Fixed race of the ball bearing in a crane's slew drive. Heights are from the face that seats in the housing.

- Housing seat: 417 bore, 8 deep. Through it come 20 M16 bolts on a 365 circle, from 0°, and two M6 screws at 9° and 189°.
- Four M8 screws pass the other way into the housing, at 45° + 90° steps on the same circle.
- Balls: 50 of 25 mm on a 420 track, at height 33; up to 48 kN each, pressing inward and either way along the axis.
- Turning outer race: 423 bore.
- A rubber lip wipes the far face, at height 66, on a 402 diameter.
- Balls go in through this ring. A 27.96 plug closes the way, radial at 279° and height 33, held by a 10 mm dowel on the 365 circle. The plug is soft and must not carry balls.
- Two M10 × 1 nipples in the bore, at 63° and 243°, feed the raceway.
- Keep 250 clear inside, nipples included.
- 1,500 a year.

The balls press with up to 48 kN, so the raceway must be hard while the threads stay tough. 42CrMo4 allows both: a rolled ring is turned and drilled, then only the raceway is induction hardened and ground.

The groove is two arcs of 13 mm radius. They touch each ball at 45° above and below, so one row takes push, pull and tilt. The groove's floor leaves about 7 mm of steel to the M16 threads.

The outside is 416.9, for 0.1 mm play in the seat. The bore is 330, which leaves almost 300 between the two nipples with their caps.

The filling hole is 28 mm, enough for a 25 mm ball, and lies midway between two bolts. Round it the groove dips by 0.3 mm and runs out about 10° to each side, so the balls pass the soft plug without load. The M8 heads are sunk 12 mm, and their counterbores end at 380, inside the track of the wiping lip.

The model, in build123d:

```python
"""Inner ring. The face that seats in the housing is at z = 92; the brief's heights run down from it, to the far face at z = 26."""

from math import cos, radians, sin
from build123d import *

RING_Z = 26
AXIS_Z = 59
SEAT_Z = 92
BORE_D = 330
EDGE = 1
BOLTS = 20
FIXED_PCD = 365
BOLT_AT = range(0, 360, 360 // BOLTS)
PITCH = {6: 1, 8: 1.25, 10: 1.5, 12: 1.75, 16: 2}
CORE = {6: 5, 8: 6.8, 10: 8.5, 12: 10.2, 16: 14}
SUNK = {6: (6.6, 13, 7), 8: (9, 15, 12), 10: (11, 20, 11), 12: (13.5, 19, 13)}  # hole, counterbore, its depth
TAP = {6: 15, 8: 13, 10: 18, 12: 24, 16: 30}
RETAINER_AT = (9, 189)
RING_SCREW_AT = (45, 135, 225, 315)
TRACK_D = 420
BALL_D = 25
GROOVE_R = 13
BALL_PLAY = 0.03
ARCH = (GROOVE_R - BALL_D / 2 - BALL_PLAY) * cos(radians(45))
SEAT_D = 417
SEAT_PLAY = 0.1
RING_D = SEAT_D - SEAT_PLAY
PLUG_AT = 279
PLUG_D = 28
DIP, DIP_OFFSET = 0.3, 20  # at the plug the raceway stays soft and dips, about an offset axis, so that the balls pass it unloaded
PLUG_BACK = (BORE_D - FIXED_PCD) / 2
PIN_TIGHT = 9.98
BORE_NIPPLE_AT = (63, 243)
NIPPLE_TAP = 7.5
SPOT_D = 16
SPOT = 1
DUCT_D = 4
RING_DUCT = 36
ON_BASE = (Align.CENTER, Align.CENTER, Align.MIN)
UNDER = (Align.CENTER, Align.CENTER, Align.MAX)
PLUG = Rot(Z=PLUG_AT) * Pos(FIXED_PCD / 2, 0, AXIS_Z)
PLUG_MOUTH = PLUG * Pos(X=PLUG_BACK - EDGE) * Rot(Y=-90)
BORE_NIPPLES = [Rot(Z=a + 90) * Pos(0, 0.2 - BORE_D / 2, AXIS_Z) * Rot(X=-90) for a in BORE_NIPPLE_AT]


def polar(r, angle):
    return r * cos(radians(angle)), r * sin(radians(angle))


def circle_of(pcd, angles, z, down=False):
    """Places on a bolt circle that face up, or down."""
    return [Pos(*polar(pcd / 2, a), z) * Rot(X=180 * down) for a in angles]


def turned(*section):
    """A section of (radius, z) corners, revolved about z."""
    with BuildPart() as part:
        with BuildSketch(Plane.XZ):
            Polygon(*section, align=None)
        revolve()
    return part.part


def band(bore, outside, z0, z1):
    return turned((bore / 2, z0), (outside / 2, z0), (outside / 2, z1), (bore / 2, z1))


def tapped(size, depth=None):
    """A blind tapped hole under each current place."""
    depth = depth or TAP[size]
    Cylinder(CORE[size] / 2, depth + 2 * PITCH[size], align=UNDER, mode=Mode.SUBTRACT)
    Cylinder(size / 2, depth, align=UNDER, mode=Mode.SUBTRACT)


def sunk(size, through):
    hole, bore, depth = SUNK[size]
    CounterBoreHole(hole / 2, bore / 2, depth, through)


def grease_ways(seats, ducts, length):
    """M10x1 threads and the ducts behind them. The spot-facing cylinder just clears the hollow of the bore and cuts nothing here."""
    with Locations(*seats):
        Cylinder(SPOT_D / 2, 3 * SPOT, align=ON_BASE, mode=Mode.SUBTRACT)
        for d, depth in ((10, NIPPLE_TAP), (9, NIPPLE_TAP + 2)):
            Cylinder(d / 2, depth, align=UNDER, mode=Mode.SUBTRACT)
    with Locations(*ducts):
        Cylinder(DUCT_D / 2, length, align=UNDER, mode=Mode.SUBTRACT)


def raceway(side, track_r=TRACK_D / 2):
    """Gothic-arch groove that touches the balls at 45 degrees: side -1 is the inner ring's."""
    with BuildPart() as groove:
        with BuildSketch(Plane.XZ):
            for way, mode in ((1, Mode.ADD), (-1, Mode.INTERSECT)):
                with Locations((track_r - side * ARCH, AXIS_Z + way * ARCH)):
                    Circle(GROOVE_R, mode=mode)
        revolve()
    return groove.part


def raceway_dip():
    """Deepest on +x."""
    return Pos(X=-DIP_OFFSET) * Rot(Z=180) * raceway(-1, TRACK_D / 2 + DIP_OFFSET - DIP)


def ring_blank():
    with BuildPart() as blank:
        add(band(BORE_D, RING_D, RING_Z, SEAT_Z))
        chamfer(blank.edges().filter_by(GeomType.CIRCLE), EDGE)
        add(raceway(-1), mode=Mode.SUBTRACT)
        add(Rot(Z=PLUG_AT) * raceway_dip(), mode=Mode.SUBTRACT)
    return blank.part


with BuildPart() as ring:
    add(ring_blank())
    with Locations(*circle_of(FIXED_PCD, BOLT_AT, SEAT_Z)):
        tapped(16)
    with Locations(*circle_of(FIXED_PCD, RETAINER_AT, SEAT_Z)):
        tapped(6)
    with Locations(*circle_of(FIXED_PCD, RING_SCREW_AT, RING_Z, down=True)):
        sunk(8, SEAT_Z - RING_Z)
    with Locations(PLUG):
        Cylinder(PLUG_D / 2, RING_D - BORE_D, rotation=(0, 90, 0), mode=Mode.SUBTRACT)
    with Locations(PLUG_MOUTH):
        Cone(PLUG_D / 2, PLUG_D / 2 + 2 * EDGE, 2 * EDGE, align=UNDER, mode=Mode.SUBTRACT)
    with Locations(*circle_of(FIXED_PCD, [PLUG_AT], RING_Z, down=True)):
        Hole(PIN_TIGHT / 2, SEAT_Z - RING_Z)
    grease_ways(BORE_NIPPLES, BORE_NIPPLES, RING_DUCT)

result = ring.part
```
